Needed 20,000 times a year, this shaft passes a switch handle's torque from a cast socket to a gear, with a spring crank between. From its rear end: the gear's 8.1 mm square bore covers 0 to 11.5 mm; two crank cheeks with 8.18 mm squares lie at 11.6 to 14.1 and 16.9 to 19.4 mm; the socket drives a square of 8 mm with 30° of play from 19.5 to 30.8 mm, then has a 1.6 mm web with a 6.3 mm bore. An M4 x 8 button screw at each end keeps the stack together, the rear one with a 12 mm washer, 1 mm thick, because its 7.6 mm head alone would slip through the gear's bore, and the socket must stay free to turn; in a jam the socket brings 23 N m and the crank adds 6 N m.

Every neighbour drives through the same 8 mm square, so bright square bar of C45 is sawn to length and only its ends are machined. Zinc plating protects it.

The square is 30.6 mm long. At the front a 6 mm stub, 2 mm long, passes through the socket's 1.6 mm web. The screw's head closes on the stub and not on the web, so the socket keeps 0.4 mm of end play and turns freely.

Both ends are drilled 3.3 mm, 11.5 deep, and tapped M4 for 9.5 mm, enough for the 8 mm screws. Between the holes 9.6 mm stays solid.

The worst section lies between crank and gear: 29,000 / (0.208 x 8³) = 272 MPa in torsion. Drawn C45 yields at roughly 325 MPa in shear, so a jam doesn't twist it for good, though the margin is modest.

CAD program (build123d, mm):

```python
"""Spindle. Carries the spring crank and the bevel wheel; the socket turns on its stub.
Its rear end lies at z = 48, and the stub points toward +Z."""

from build123d import *

SHAFT_SQUARE = 8
SHAFT_CORNER = 0.5
SPINDLE_BACK = 48
SPINDLE_STEP = 78.6
SPINDLE_FRONT = 80.6
STUB_D = 6
SCREW_D = 4
TAP_DRILL, TAP_DEPTH, DRILL_DEPTH = 3.3, 9.5, 11.5
UP = (Align.CENTER, Align.CENTER, Align.MIN)

with BuildPart() as spindle:
    with BuildSketch(Plane.XY.offset(SPINDLE_BACK)):
        RectangleRounded(SHAFT_SQUARE, SHAFT_SQUARE, SHAFT_CORNER)
    extrude(amount=SPINDLE_STEP - SPINDLE_BACK)
    with Locations((0, 0, SPINDLE_STEP)):
        Cylinder(STUB_D / 2, SPINDLE_FRONT - SPINDLE_STEP, align=UP)
    with Locations(Pos(0, 0, SPINDLE_FRONT), Pos(0, 0, SPINDLE_BACK) * Rot(180, 0, 0)):
        CounterBoreHole(TAP_DRILL / 2, SCREW_D / 2, TAP_DEPTH, DRILL_DEPTH)

result = spindle.part
```
